- This piece closes the sloping underside and the outer tip of a tapered steel box girder that carries a robot's beam.
- Datum: the outer end of the girder's flat sole, at its underside; s runs outward, z up.
- Side plates: two, 98 mm apart inside. Their lower edge rises straight from z = 6 at s = 0 to z = 212 at s = 955, where they end, with a 25 mm corner radius.
- Top plate: underside at z = 289.
- Sole: 14 mm thick, ends at s = 0.
- Load: 6 kN m of twist on the girder when the vertical axis overruns into its end stop with the arm fully out: 7 kN at 0.86 m from the girder's middle.
- All neighbours are mild steel, and the joints are reached from outside.
- 40 a year, one per girder.

Twist governs this piece, since a closed box resists it far better than an open channel. At the tip the box encloses about 104 x 75 mm. There 6 kN m gives 6,000,000 / (2 × 7,800) = 385 N/mm of shear flow, or 64 MPa in 6 mm plate. S235 yields in shear at about 136 MPa.

Slope and tip are one S235 strip, 98 mm wide, laser cut and bent once. The bend replaces a weld across the girder's corner. Its inside radius is 6 mm, equal to the thickness.

The outer face lies 6 mm inside the side plates' edges, both along the slope and at the tip. That step gives a fillet weld a corner to sit in, with no edge preparation. The strip stops 2 mm short of the sole, which takes up the tolerance of the bend.

The part in FreeCAD (millimetres):

```python
"""Saddle belly. Closes the girder's tip and slope, set back for the fillet welds. The brief's s is -200 - y here; z is the same."""

import FreeCAD as App
import Part
from FreeCAD import Vector

HEAD_PLATE_Y = (-200, 280)
SADDLE_WIDTH = 110
SADDLE_HEIGHT = 300
SADDLE_TIP_Y = -1155
SADDLE_TIP = 88
SADDLE_WALL = 6
SADDLE_TOP = 11
WELD_LAND = 6
SADDLE_INSIDE = SADDLE_WIDTH - 2 * SADDLE_WALL


slope = (SADDLE_HEIGHT - SADDLE_TIP - WELD_LAND) / (HEAD_PLATE_Y[0] - SADDLE_TIP_Y)
under = lambda y: Vector(0, y, (HEAD_PLATE_Y[0] - y) * slope + 2 * WELD_LAND)
tip = SADDLE_TIP_Y + WELD_LAND

# The section of a folded sheet: the points run along one face, and the metal lies to their left.
top = Vector(0, tip, SADDLE_HEIGHT - SADDLE_TOP)
bend = under(tip)
end = under(HEAD_PLATE_Y[0] - 2)
way = (end - bend).normalize()
sides = [Vector(0, 1, 0), Vector(0, -way.z, way.y)]
inner_bend = bend + (sides[0] + sides[1]) * (SADDLE_WALL / (1 + sides[0].dot(sides[1])))
section = Part.Face(Part.makePolygon([
    top,
    bend,
    end,
    end + sides[1] * SADDLE_WALL,
    inner_bend,
    top + sides[0] * SADDLE_WALL,
    top,
]))
belly = section.translated(Vector(-SADDLE_INSIDE / 2, 0, 0)).extrude(Vector(SADDLE_INSIDE, 0, 0))

for corner, radius in ((bend, 2 * SADDLE_WALL), (inner_bend, SADDLE_WALL)):
    edges = [e for e in belly.Edges if e.CenterOfMass.distanceToPoint(corner) < 0.01]
    belly = belly.makeFillet(radius, edges)

result = belly
Part.show(result)
```
